- Wheel centre for a small trailer towed indoors by a robot.
- A solid rubber tyre, 280 mm outside, is vulcanised onto its rim, which must be 176 mm across and 45 mm wide.
- Axle: a fixed 20 mm pin with two 6004 bearings (20 × 42 × 12 mm), at 0 to 12 and 33 to 45 mm from the hub's inner face.
- Load: 400 N, with the whole 30 kg cargo over one wheel; walking speed.
- Wet-mopped floors.
- Two a year.

Vulcanising heats the hub to around 150 °C, which would soften most plastics. Aluminium takes it, does not rust on wet floors, and turns quickly from a blank.

The bearings press into 42 mm seats at both ends. Between them the bore narrows to 36 mm, so each has a shoulder.

A solid disc 45 mm thick would be needlessly heavy for 400 N. Each face is dished 14 mm deep between hub and rim, which leaves a 17 mm web. The dish walls slope at 45 degrees. Three 22 mm holes go through the web on a 110 mm circle.

The part in CadQuery (millimetres):

```python
"""Trailer hub."""

import cadquery as cq

TRAILER_WHEEL = dict(rim=176, w=45, hole=22, hole_pcd=110)
BEARINGS = {"6004": (20, 42, 12, 27)}
N7 = 0.015


def bearing_seat(name, tight=N7):
    """Bore and depth for a pressed outer ring."""
    return BEARINGS[name][1] - tight, BEARINGS[name][2]


TRAILER_DISH = dict(inner=56, outer=162, depth=14)


def dish(size, z, way):
    """A ring-shaped hollow with walls at 45 degrees, in the face at z."""
    r0, r1, h = size["inner"] / 2, size["outer"] / 2, size["depth"]
    return (
        cq.Workplane("XZ")
        .polyline([(r0, z), (r1, z), (r1 - h, z + way * h), (r0 + h, z + way * h)])
        .close()
        .revolve(360, (0, 0), (0, 1))
    )


def make_trailer_hub(edge=0.5):
    t, (seat, width) = TRAILER_WHEEL, bearing_seat("6004")
    hub = (
        cq.Workplane("XY")
        .circle(t["rim"] / 2)
        .extrude(t["w"])
        .faces(">Z").workplane().cboreHole(36, seat, width)
        .faces("<Z").workplane().hole(seat, width)
    )
    # every outside corner gets a lead-in chamfer
    hub = hub.edges("<Z or >Z").chamfer(edge)
    hub = hub.edges("%CIRCLE").edges(cq.selectors.RadiusNthSelector(0)).chamfer(edge)
    hub = (
        hub.faces(">Z").workplane()
        .polarArray(t["hole_pcd"] / 2, 180, 360, 3)
        .hole(t["hole"])
    )
    return hub.cut(dish(TRAILER_DISH, 0, 1)).cut(dish(TRAILER_DISH, t["w"], -1))


result = make_trailer_hub()
```
